We need 800 of these a year, two for each floor scrubber. A pair stands upright on a flat steel yoke and carries the two cross pins by which the squeegee hangs on its links. The pins are 11.9 mm in diameter and lie 15 and 65 mm above the yoke's top face, one over the other.

The ears' outer faces are 140 mm apart, because the links run just outside; a 128.6 mm stack of actuator eye and spacers fits between them on the lower pin, with 1.4 mm of end play. The actuator can load that pin with 1,500 N. The wiping blades trail 103 mm behind the pins and must not tip off the floor under drag, so play at the pins counts about double at the blades. The yoke offers a strip 38 mm wide to stand on.

The spacing of 140 outside and 130 inside fixes the thickness at 5 mm. Each ear is a flat plate, laser-cut from S235 and welded upright on the yoke. On the outer face the weld runs only behind the pins, with a leg of 3 mm at most: when the squeegee is lifted, the lower link, 1.2 mm off that face, comes down to 0.5 mm above the yoke at the ear's front edge.

It is 32 mm wide, which leaves 6 mm of the strip's width in all for the welds, and 77 mm high, with 14 mm corner radii above the upper pin. Half of 1,500 N gives 750 / (11.9 × 5) = 12.6 MPa under the pin and about 13 MPa of bending at the foot, so strength is no issue.

Play decides the holes. They are 12 H7, which leaves about 0.1 mm on the pin. The laser leaves them out: they are drilled and reamed in line through both ears after welding, so that weld distortion can't tilt one pin against the other.

The model, in OpenSCAD:

```openscad
// Yoke ear. The yoke's top face, on which it stands, is at z = 167, and both pins are at y = 211.6; x = 0 is the middle of its thickness.

$fn = 96;

CHEEK_T = 5;
LINK_L = 130;
LINK_R = 11;
LINK_GAP = 50;
LINK_DROP = 25;
LINK_TOP = 257;
LINK_RUN = sqrt(pow(LINK_L, 2) - pow(LINK_DROP, 2));
CLOSE_HOLE = 12;  // H7: the squeegee's link pins have little play, so that the drag can't tip its blades off the floor
SQUEEGEE_PINS = 84;
YOKE_Z = 167;

PINS = [
    [LINK_RUN + SQUEEGEE_PINS, LINK_TOP - LINK_DROP],
    [LINK_RUN + SQUEEGEE_PINS, LINK_TOP - LINK_GAP - LINK_DROP]
];

// A cheek that runs at one width from its root to a rounded end about its farther pin.
module cheek_outline(pin, root, half = 20, r = 14) {
    end = pin[1] + LINK_R + 1;
    hull() {
        translate([pin[0] - half, root])
            square([2 * half, end - r - root]);
        for (side = [-1, 1])
            translate([pin[0] + side * (half - r), end - r])
                circle(r);
    }
}

module yoke_ear() {
    rotate([90, 0, 90])
        linear_extrude(CHEEK_T, center = true)
            difference() {
                cheek_outline(PINS[0], YOKE_Z, 16);
                for (pin = PINS)
                    translate(pin)
                        circle(d = CLOSE_HOLE);
            }
}

yoke_ear();
```
